A ten-pole servo motor turning at 3,500 rpm needs a stator core 109.2 mm long, made up of these pieces; we use 936,000 a year. From the motor's axis outward it surrounds a magnet rotor of 79.5 mm, carries twelve coils laid by a 2.4 mm needle, and passes its heat to an aluminium frame bored to 139 mm. A 5 mm dowel reaches in to radius 67 at 315°; six M5 screws run lengthwise on a 130 mm circle from 45° and clamp the stack; end insulators have three 3 mm pegs on a 128 mm circle at 15, 135 and 255°.

Five pole pairs at 3,500 rpm give 292 Hz, so thin electrical steel is needed to limit eddy losses: M270-35A at 0.35 mm. At this volume a progressive die is the only sensible process, and it punches bore and blank together to keep them concentric.

The 81 mm bore leaves a 0.75 mm air gap. The outside is 139.1 mm, 0.1 tight in the frame for good heat flow. Twelve parallel teeth, 12 mm wide, leave slots with 3 mm mouths, just wide enough for the needle.

Each tooth's flux splits in two in the yoke, which is still 9.3 mm deep at its thinnest behind a slot. The screw notches, 5.6 mm wide, and the 5.2 mm dowel groove all lie behind teeth, where the iron is deepest. Peg holes are 3.4 mm, which takes up the scatter of moulded pegs.

The model, in CadQuery:

```python
"""Stator lamination."""

from math import cos, radians, sin
import cadquery as cq

TIE_PCD = 130
TIE_SCREWS = 6
TIE_ANGLE = 45
STATOR_D, STATOR_BORE, SLOTS = 139, 81, 12
SHEET = 0.35
TOOTH_W, SLOT_MOUTH, TIP_R, SLOT_IN, SLOT_OUT = 12, 3, 42, 43.4, 58.2
SLOT_ROUND = 0.5
PEG_BORE = 3.4
PEG_R = 64
PEGS = 3
PIN_D = 5
PIN_R = 67
PIN_ANGLE = 315
PIN_PLAY = 0.2
TIE_NOTCH = 5.6
SHRINK_FIT = 0.1
HALF_PITCH = 180 / SLOTS


def polar(r, angle):
    return r * cos(radians(angle)), r * sin(radians(angle))


def circle_of(d, count, first=0):
    return [polar(d / 2, first + 360 * k / count) for k in range(count)]


PEG_HOLES = circle_of(2 * PEG_R, PEGS, HALF_PITCH)


def outline(points):
    """A sheet-thick body through the points; a third number rounds that corner."""
    body = cq.Workplane("XY").polyline([p[:2] for p in points]).close().extrude(SHEET)
    for x, y, radius in (p for p in points if len(p) > 2):
        body = body.edges("|Z").edges(cq.selectors.NearestToPointSelector((x, y, SHEET / 2))).fillet(radius)
    return body


def rotated(point, angle):
    x, y = point[:2]
    return (x * cos(radians(angle)) - y * sin(radians(angle)), x * sin(radians(angle)) + y * cos(radians(angle)), *point[2:])


def mirrored(half):
    return half + [(p[0], -p[1], *p[2:]) for p in half[::-1] if abs(p[1]) > 1e-6]


def stator_slot():
    """The slot on +X, between two parallel teeth."""
    side = [rotated((u, TOOTH_W / 2, SLOT_ROUND), -HALF_PITCH) for u in (SLOT_IN, SLOT_OUT)]
    return mirrored([(STATOR_BORE / 2 - 2, -SLOT_MOUTH / 2), (TIP_R, -SLOT_MOUTH / 2), *side, (SLOT_OUT / cos(radians(HALF_PITCH)), 0)])


def stator_notches():
    """The dowel's groove, and the notches that the tie screws lie in; each is behind a tooth, where the yoke is deepest."""
    edge, groove, notch = STATOR_D / 2 + 0.5, (PIN_D + PIN_PLAY) / 2, TIE_NOTCH / 2
    ties = [(TIE_ANGLE + 360 * k / TIE_SCREWS, [(edge, -notch), (TIE_PCD / 2 - notch, -notch, notch - 0.3)]) for k in range(TIE_SCREWS)]
    return [[rotated(p, angle) for p in mirrored(half)] for angle, half in [(PIN_ANGLE, [(edge, -groove), (PIN_R - PIN_PLAY, -groove)]), *ties]]


lamination = (
    cq.Workplane("XY")
    .circle((STATOR_D + SHRINK_FIT) / 2)
    .circle(STATOR_BORE / 2)
    .pushPoints(PEG_HOLES)
    .circle(PEG_BORE / 2)
    .extrude(SHEET)
)

slot = outline(stator_slot())
for k in range(SLOTS):
    lamination = lamination.cut(slot.rotate((0, 0, 0), (0, 0, 1), 360 * k / SLOTS))

for notch in stator_notches():
    lamination = lamination.cut(outline(notch))

result = lamination
```
